- One sheet of a motor's stator core; 39 sheets make a stack about 14 mm high. 39,000 sheets a year.
- Datum: motor axis, angles from +x.
- Inside: a fixed tube of 54.95 mm diameter, with a keyway 4.0 mm wide at 270°, its floor 26.9 mm from the axis.
- Outside: 42 turning magnets, inner faces at radius 36.35 mm.
- Carries 36 coils, one centred at 155° and the rest every 10°. Each has 21 turns of wire, 0.55 mm over its enamel, over a 0.15 mm insulating coat.
- Each coil's core carries about 48 µWb, alternating at 124 Hz.
- The whole stack takes 3.7 N·m, passed to the tube.

Alternating flux calls for thin insulated sheet, and 39,000 a year justify a progressive die. I choose M270-35A, 0.35 mm thick.

The outside is 72 mm, which leaves a 0.35 mm air gap. Teeth are 2.2 mm wide: 48 µWb over 2.2 × 13.65 mm of iron is 1.6 T, close to where the steel saturates. Wider teeth would take room from the copper. Behind the slots the yoke is 1.4 mm.

Shoes 4.2 mm wide gather the magnets' flux and keep the coils in. They leave about 2 mm of bare slot opening, enough for the wire after coating. Inner slot corners have 0.2 mm radii.

The bore is 55 mm, with a key 3.9 mm wide whose flat lies 27 mm from the axis. It sits behind a slot, where it thickens the yoke. At peak torque each sheet passes only 3.7 / 39 / 0.027 = 3.5 N.

CAD program (FreeCAD, mm):

```python
"""Lamination."""

import math
import FreeCAD as App
import Part
from FreeCAD import Vector

STATOR_OD = 72
STATOR_ID = 55
LAMINATION_T = 0.35
TEETH, TOOTH_W, YOKE_R, SLOT_FILLET = 36, 2.2, 28.9, 0.2
SHOE_R, SHOE_W = 35.3, 4.2  # the coated slots open 1.6, three wires wide
KEY_W = 3.9
KEY_R = 27
FIRST_TOOTH_ANGLE = 155


def polar(radius, angle, aside=0):
    """The point so far out along a ray, and so far to its left."""
    c, s = math.cos(math.radians(angle)), math.sin(math.radians(angle))
    return Vector(radius * c - aside * s, radius * s + aside * c, 0)


def slot_corners(angle=0):
    """The slot after the tooth at that angle, as (point, fillet), from its opening round to its opening."""
    tip = math.sqrt((STATOR_OD / 2) ** 2 - (SHOE_W / 2) ** 2)
    flank = [(tip, SHOE_W, 0), (SHOE_R, SHOE_W, 0), (SHOE_R, TOOTH_W, SLOT_FILLET), (YOKE_R, TOOTH_W, SLOT_FILLET)]
    return ([(polar(out, angle, width / 2), radius) for out, width, radius in flank]
            + [(polar(out, angle + 360 / TEETH, -width / 2), radius) for out, width, radius in flank[::-1]])


def slot_edges(angle):
    """The walls of that slot, with its corners rounded."""
    corners = slot_corners(angle)
    edges = []
    start = corners[0][0]
    for i in range(1, len(corners) - 1):
        corner, radius = corners[i]
        if not radius:
            edges.append(Part.LineSegment(start, corner).toShape())
            start = corner
            continue
        back = (corners[i - 1][0] - corner).normalize()
        ahead = (corners[i + 1][0] - corner).normalize()
        half = back.getAngle(ahead) / 2
        setback = radius / math.tan(half)
        middle = corner + (back + ahead).normalize() * (radius / math.sin(half) - radius)
        arc_start, arc_end = corner + back * setback, corner + ahead * setback
        edges.append(Part.LineSegment(start, arc_start).toShape())
        edges.append(Part.Arc(arc_start, middle, arc_end).toShape())
        start = arc_end
    edges.append(Part.LineSegment(start, corners[-1][0]).toShape())
    return edges


def core_outline():
    """Yoke, teeth and shoes of the stator."""
    edges = []
    for i in range(TEETH):
        angle = FIRST_TOOTH_ANGLE + i * 360 / TEETH
        shoe_start = slot_corners(angle - 360 / TEETH)[-1][0]
        shoe_end = slot_corners(angle)[0][0]
        edges.append(Part.Arc(shoe_start, polar(STATOR_OD / 2, angle), shoe_end).toShape())
        edges += slot_edges(angle)
    return Part.Face(Part.Wire(edges))


def bore_outline():
    """The bore, less the key in it."""
    x = KEY_W / 2
    y = -math.sqrt((STATOR_ID / 2) ** 2 - x ** 2)
    arc = Part.Arc(Vector(x, y, 0), Vector(0, STATOR_ID / 2, 0), Vector(-x, y, 0)).toShape()
    key = Part.makePolygon([Vector(-x, y, 0), Vector(-x, -KEY_R, 0), Vector(x, -KEY_R, 0), Vector(x, y, 0)])
    return Part.Face(Part.Wire([arc] + key.Edges))


thickness = Vector(0, 0, LAMINATION_T)
lamination = core_outline().extrude(thickness).cut(bore_outline().extrude(thickness))

result = lamination
Part.show(result)
```
